Between an upholstered seat and the post that holds it up, we need a plate. Datum: the post's centre, with Y to the front.

Underneath, the plate joins a 38.1 mm square post at the datum, a 6 mm rib that runs forward along the centreline from the post to Y 169, and the two ends of a 12 mm lifting handle at Y 100, 60 mm to each side. On top lies the seat's 15 mm plywood board, 310 mm wide, from Y -38 to Y 266. It has four M8 threaded inserts, 65 mm to each side at Y 25 and Y 185.

The sitter, with what he presses overhead, loads the seat with 2.6 kN. The plate must stay hidden under the pad. It lives in a gym, out of the wet but not out of the sweat. One per machine, 200 machines a year.

A flat plate is all this needs, since the rib below carries the front-to-back bending. It is laser-cut from 6 mm S235, welded to post, rib and handle, and powder-coated with them.

It is 170 mm wide, which puts the screw holes 20 mm in from its sides. Each half then hangs 85 mm out from the rib. The load comes through the board, which is 310 mm wide, so with 2.6 kN spread evenly over it, each half acts 77.5 mm out. Even with no help from the board's own stiffness, the root sees 1.3 kN × 77.5 mm = 101 N·m over 230 mm of length, about 73 MPa. S235 yields at 235 MPa.

From front to back it runs from Y -24 to Y 206. At the rear that leaves 5 mm behind the post for a weld; at the front it is 21 mm past the last screws. All of it stays well inside the board's outline.

The four holes are 9 mm, so the M8 screws have some play to find their inserts. The corners have a 15 mm radius.

The model, in FreeCAD:

```python
"""Seat plate. The origin is the post's centre, on the plate's underside; the front is toward -Y, opposite to the brief's Y."""

import FreeCAD as App
import Part
from FreeCAD import Vector

PLATE = 6
M8_CLEAR = 9
SIDES = (-1, 1)
SEAT_PLATE_W, SEAT_PLATE_L, SEAT_PLATE_BACK, SEAT_HOLES = 170, 230, 24, (130, 160)
SEAT_SCREWS = [(side * SEAT_HOLES[0] / 2, -25 - row * SEAT_HOLES[1]) for row in (0, 1) for side in SIDES]

plate = Part.makeBox(
    SEAT_PLATE_W, SEAT_PLATE_L, PLATE, Vector(-SEAT_PLATE_W / 2, SEAT_PLATE_BACK - SEAT_PLATE_L, 0)
)
corners = [e for e in plate.Edges if e.BoundBox.ZLength > PLATE / 2]
plate = plate.makeFillet(15, corners)

holes = [Part.makeCylinder(M8_CLEAR / 2, PLATE + 2, Vector(x, y, -1)) for x, y in SEAT_SCREWS]
result = plate.cut(holes)

Part.show(result)
```
